- A servo motor turns a robot's tool through this gear, the first of its train.
- Measure from the motor's mounting face, in mm. The shaft is 19 in diameter and 28 long, with a 6 × 6 key and an M6 thread in its end; the spigot round it ends at 5.
- The driven wheel has 68 teeth of module 1.5 and 20°, each 0.09 thinner than nominal. It lies from 18 to 30, on an axis 87 away.
- A second wheel on that axis, 123 across, begins at 44.
- The gear enters with its motor, through a bore of 78.
- It carries 8.7 N m at the peak, in both directions, at up to 4,450 rpm, in grease.
- 1,500 are needed a year. Teeth can't be ground after hardening, whose distortion takes up to 0.1 of the play in a mesh. The scatter of the two axes takes about 0.04 more.

The centre distance leaves 116 - 68 = 48 teeth, with tips 75 across: 1.5 mm of room all round in the bore of 78. The driven wheel lies beside the motor's shaft, so the teeth, from 17 to 31, sit over its end. The load's middle, at 24, overhangs the motor's bearing, but bends the shaft little: 240 / cos 20° = 257 N gives 257 × 24 = 6,200 N mm at the mounting face, or 9 N/mm².

The shaft ends at 28, inside the toothed part. A hub 30 across carries on to 36, which leaves 8 mm of solid floor for the end screw. The screw's head is 6 high and ends at 42, before the next wheel.

Case-hardening steel gives hard flanks on a tough core. The gear is turned, hobbed and hardened, then ground in its bore only. Each tooth is 0.09 thinner than nominal, like the wheel's, to leave play after distortion: 0.18 - 0.1 - 0.04 = 0.04 at the worst. The tooth load is small: 8,700 / 36 = 240 N. The blind keyway ends in a 4 mm undercut for the tool's run-out.

CAD program (CadQuery, mm):

```python
"""T pinion."""

import math
import cadquery as cq

SLIP = 0.01  # a pinion has so much more bore than its motor's shaft
WRIST_MOTOR_FACE = 70
MODULE, TEETH, WIDTH, BACKLASH = 1.5, 48, 14, 0.09
CHIP_ROOM = 4
REAR_WHEEL_AT = 88
KEY_WIDTH, KEY_HEIGHT, KEY_DEPTH, KEY_PLAY = 6, 6, 3.5, 0.01
SHAFT, SHAFT_LENGTH = 19, 28
MOTOR_SPIGOT = 5
BOLT_CLEARANCE = 6.6
CHAMFER = 0.5
SHANK_D, NOSE_D = 32, 30


def polar(r, angle):
    return r * math.cos(math.radians(angle)), r * math.sin(math.radians(angle))


def evenly(count, start=0):
    return [start + 360 / count * i for i in range(count)]


def flank(r):
    """Half the angle that an involute tooth of 20 degrees fills at a radius."""
    base = MODULE * TEETH / 2 * math.cos(math.radians(20))
    involute = lambda a: math.tan(a) - a
    return math.degrees((math.pi / 2 - BACKLASH / MODULE) / TEETH + involute(math.radians(20)) - involute(math.acos(min(base / r, 1))))


def tooth_gaps(at):
    """The ring of gaps round a spur gear; a tooth points along +x."""
    pitch_r = MODULE * TEETH / 2
    root, tip = pitch_r - 1.25 * MODULE, pitch_r + MODULE + 0.2
    middle = (root + tip) / 2
    side = lambda r, way, a: polar(r, a + way * flank(r))
    gaps = cq.Workplane("XY", origin=(0, 0, at)).circle(tip + 2).moveTo(*side(root, -1, 0))
    for a in evenly(TEETH):
        gaps = (
            gaps.threePointArc(side(middle, -1, a), side(tip, -1, a))
            .lineTo(*side(tip, 1, a))
            .threePointArc(side(middle, 1, a), side(root, 1, a))
        )
        if a < 360 - 360 / TEETH - 1e-6:
            gaps = gaps.lineTo(*side(root, -1, a + 360 / TEETH))
    return gaps.close().extrude(WIDTH)


start = MOTOR_SPIGOT + 1
at = REAR_WHEEL_AT - 1 - WRIST_MOTOR_FACE
face = at + WIDTH
floor = SHAFT_LENGTH + 8
shank_r, tip_r, nose_r = SHANK_D / 2, MODULE * (TEETH + 2) / 2, NOSE_D / 2
bore_r, bolt_r = (SHAFT + SLIP) / 2, BOLT_CLEARANCE / 2
key_top = SHAFT / 2 - KEY_DEPTH + KEY_HEIGHT

blank = (
    cq.Workplane("XZ")
    .polyline([
        (shank_r - CHAMFER, start),
        (shank_r, start + CHAMFER),
        (shank_r, at),
        (tip_r - CHAMFER, at),
        (tip_r, at + CHAMFER),
        (tip_r, face - CHAMFER),
        (tip_r - CHAMFER, face),
        (nose_r, face),
        (nose_r, floor - CHAMFER),
        (nose_r - CHAMFER, floor),
        (bolt_r, floor),
        (bolt_r, SHAFT_LENGTH),
        (bore_r, SHAFT_LENGTH),
        (bore_r, start + CHAMFER),
        (bore_r + CHAMFER, start),
    ])
    .close()
    .revolve(360, (0, 0, 0), (0, 1, 0))
)

# the keyway's tool ends its stroke in this undercut
run_out = cq.Workplane("XY", origin=(0, 0, SHAFT_LENGTH - CHIP_ROOM)).circle(key_top + 1).extrude(CHIP_ROOM)

# A hub's keyway, toward +x.
keyway = cq.Workplane("XY", origin=(0, 0, start)).box(
    key_top + 0.3,
    KEY_WIDTH + KEY_PLAY,
    SHAFT_LENGTH - CHIP_ROOM / 2 - start,
    centered=(False, True, False),
)

result = blank.cut(run_out).cut(tooth_gaps(at)).cut(keyway)
```
